Cables rise through a robot's foot inside a steel tube. The tube hangs in the turning carrier of a reducer and would drop out without this part.

- Datum: the carrier's underside, centred on the axis.
- The tube's bore is 68 mm. Its end flange, 88 mm across and 8 mm high, lies in a recess flush with the datum.
- The carrier has four M6 threads, 12 mm deep, on a 110 mm circle.
- Larger screw heads begin at 306 mm diameter.
- Load: the tube's weight of 4 kg, and light tugs from the cables. Tube, carrier and this part turn together.
- Cables pass through the middle and must not rub on an edge.
- Dry, inside the base, which is open below.
- Quantity: 600 a year.

A flat ring does the whole job. It is cut by laser from 4 mm S235, as there is nothing to form and the load is only about 40 N.

The 72 mm hole is the main choice. It stands 2 mm back from the tube's bore all round, so cables that lean out by less than about 20° touch only the tube's chamfered end. Pulled further aside they bear on the ring's lower edge too, so that edge must be smooth. The ring still covers the flange from 72 mm to its chamfered rim, about 7 mm on each side.

The outside is 130 mm, which leaves 6.7 mm of metal beyond the four 6.6 mm screw holes and stays far inside the larger screw heads. At 4 mm the ring leaves 8 mm of a 12 mm screw in the thread. The edges are tumbled, since cables are drawn past them, and the ring is blackened.

The part in CadQuery (millimetres):

```python
"""Sleeve retainer. z = 0 lies against the carrier's underside, and z points down."""

import cadquery as cq

CLEAR = {3: 3.4, 4: 4.5, 5: 5.5, 6: 6.6, 8: 9, 10: 11, 12: 13.5, 16: 17.5, 20: 22}

# A ring of screws: its diameter, their number and their thread.
RETAINER, RETAINER_SCREWS = (130, 72, 4), (110, 4, 6)

outside, bore, thick = RETAINER
d, count, m = RETAINER_SCREWS

result = (
    cq.Workplane("XY")
    .circle(outside / 2)
    .circle(bore / 2)
    .polarArray(d / 2, 0, 360, count)
    .circle(CLEAR[m] / 2)
    .extrude(thick)
)
```
